Dice rattle loudly in a bare plastic cup. Please design the lining for its inside wall.

The cup is a PVC tube with a 44 mm bore. Heights are from the tube's lower end: a plywood bottom fills the bore up to 4 mm, and a leather binding over the mouth comes down inside to 81 mm, where it stands 1 mm in from the bore. The outside of the tube is wrapped in leather with one upright seam. A round pad of 41.7 mm diameter lies on the bottom, inside the lining.

Two 16 mm dice are shaken in it and must tumble freely and roll out without catching at the mouth. With two cups in a set, that makes 600 linings a year.

Leather deadens the dice and matches the binding. I make it 1 mm thick, so that it finishes flush with the binding and dice roll out over a smooth joint. The bore that remains is 42 mm, wide enough for two 16 mm dice to tumble and for the pad to lie inside.

The height follows from the bottom and the binding: 81 − 4 = 77 mm. Both ends then butt against something and no edge is left loose.

It is a plain rectangle, about 135 mm long, laser cut flat, rolled and glued into the tube. This leaves one upright butt seam with a 0.2 mm gap. An overlap would close it, but would put a 1 mm ridge in the way of the dice. The seam goes opposite the one in the outer wrap. The tube itself has no seam, so the wall is closed behind both.

The part in FreeCAD (millimetres):

```python
"""Cup lining. Z = 0 is its own lower end, 4 mm above the tube's."""

import FreeCAD as App
import Part
from FreeCAD import Vector

SKIN = 1
SEAM = 0.2  # gap of the seams in the leather
CUP_D = 50
CUP_H = 85
CUP_SOLE = 2
TUBE_T = 2
PLUG_T = 4
CUP_TURN = 1
TUBE_R, TUBE_H = CUP_D / 2 - SKIN, CUP_H - CUP_SOLE - SKIN
radius = TUBE_R - TUBE_T
height = TUBE_H - CUP_TURN - PLUG_T

seam = Part.makeBox(SEAM, radius + SKIN, height, Vector(-SEAM / 2, 0, 0))

outer = Part.makeCylinder(radius, height)
inner = Part.makeCylinder(radius - SKIN, height)
result = outer.cut(inner).cut(seam)
Part.show(result)
```
